- Closes the rear of a cast aluminium box at a robot's elbow. Behind it are a drive belt and the connectors of the wrist's cables.
- Seat: a milled face, 136 mm wide and 142 mm high, with corners cut off by 11 mm. The opening in it is 122 × 128 mm, with corners cut off by 17 mm. The top and bottom edges of both bulge outward by 1 mm at the middle, which is the box's casting draft.
- Threads in the seat: four M4, 9.5 mm deep, at (±57, ±60) from the middle.
- No load but knocks.
- Must keep out paint mist and coolant drips, with liquid gasket on the seat.
- Comes off for service, so its edges are handled.
- Painted to match the box; 300 a year.

A gasket joint needs a flat, stiff rim, and the lid should look like part of the box. I cast it in A356: at 300 a year a wooden pattern pays where a die would not, and the rim can be faced flat.

Outside, it repeats the seat's outline, stands 15 mm high and slopes inward over the last 5 mm. The roof is 4 mm thick. The rim is 6 mm wide along the sides and covers the seat almost to the opening.

Inside, the corners of the hollow are cut off by 20 mm. This leaves solid metal round each screw, about 5 mm between the hole and the hollow. The heads sit on milled spots 8 mm above the rim, so M4 × 16 screws reach 8 mm into the threads. Tumbling takes off the sharp edges before painting.

The part in CadQuery (millimetres):

```python
"""Elbow lid. The rim lies on y = 120, with the middle of the seat at x = 0, z = 147; +y points out of the box, and z up."""

import cadquery as cq

STOCK = 3
COVER_STOCK = 2
COVER_WALL = 4
CLEAR = {3: 3.4, 4: 4.5, 5: 5.5, 6: 6.6, 8: 9, 10: 11, 12: 13.5}
HEAD = {3: (5.5, 2.5), 4: (7, 3), 5: (8.5, 4), 6: (10, 5), 8: (13, 6), 10: (16, 8), 12: (18, 10)}   # ISO 4762: head, key
HEAD_HALF = 68
HEAD_LOW = 76
HEAD_TOP = 218
HEAD_REAR = 120
HEAD_EDGE = 11
LID_T = 15


def head_section(inset, chamfer_by, y):
    """The elbow box's outline seen from the rear, drawn in by "inset"; top and bottom bulge by 1 at the middle, as the box has draft."""
    x, low, top = HEAD_HALF - inset, HEAD_LOW + inset, HEAD_TOP - inset
    half = [(x - chamfer_by, low), (x, low + chamfer_by), (x, top - chamfer_by), (x - chamfer_by, top)]
    points = [(0, low - 1), *half, (0, top + 1), *((-u, v) for u, v in half[::-1])]
    return cq.Wire.makePolygon([cq.Vector(u, y, v) for u, v in points], close=True)


def skinned(*sections):
    """A body with straight sides through sections of the same build."""
    return cq.Workplane(obj=cq.Solid.makeLoft(list(sections), True))


LID_SCREWS = [(x * (HEAD_HALF - 11), (HEAD_LOW + HEAD_TOP) / 2 + z * ((HEAD_TOP - HEAD_LOW) / 2 - 11)) for x in (-1, 1) for z in (-1, 1)]

outside = skinned(
    head_section(0, HEAD_EDGE, HEAD_REAR - COVER_STOCK),
    head_section(0.4, HEAD_EDGE, HEAD_REAR + LID_T - 5),
    head_section(5, HEAD_EDGE - 2, HEAD_REAR + LID_T),
)
room = skinned(
    head_section(6, 20, HEAD_REAR - COVER_STOCK),
    head_section(8, 20, HEAD_REAR + LID_T - COVER_WALL),
).faces(">Y").edges().fillet(3)

# A cover's rim is faced, and its screws get flat seats.
size, foot = 4, 8
middle = (HEAD_LOW + HEAD_TOP) / 2
rim = (
    cq.Workplane("XZ", origin=(0, HEAD_REAR, middle))
    .rect(2 * HEAD_HALF + 8, HEAD_TOP - HEAD_LOW + 10)
    .extrude(STOCK + 4)
)
screw_holes = (
    cq.Workplane("XZ", origin=(0, HEAD_REAR, 0))
    .pushPoints(LID_SCREWS)
    .circle(CLEAR[size] / 2)
    .extrude(-(foot + 1))
)
seats = (
    cq.Workplane("XZ", origin=(0, HEAD_REAR + foot, 0))
    .pushPoints(LID_SCREWS)
    .circle((HEAD[size][0] + 1) / 2)
    .extrude(-(LID_T - foot))
)

result = outside.cut(room).cut(rim).cut(screw_holes).cut(seats)
```
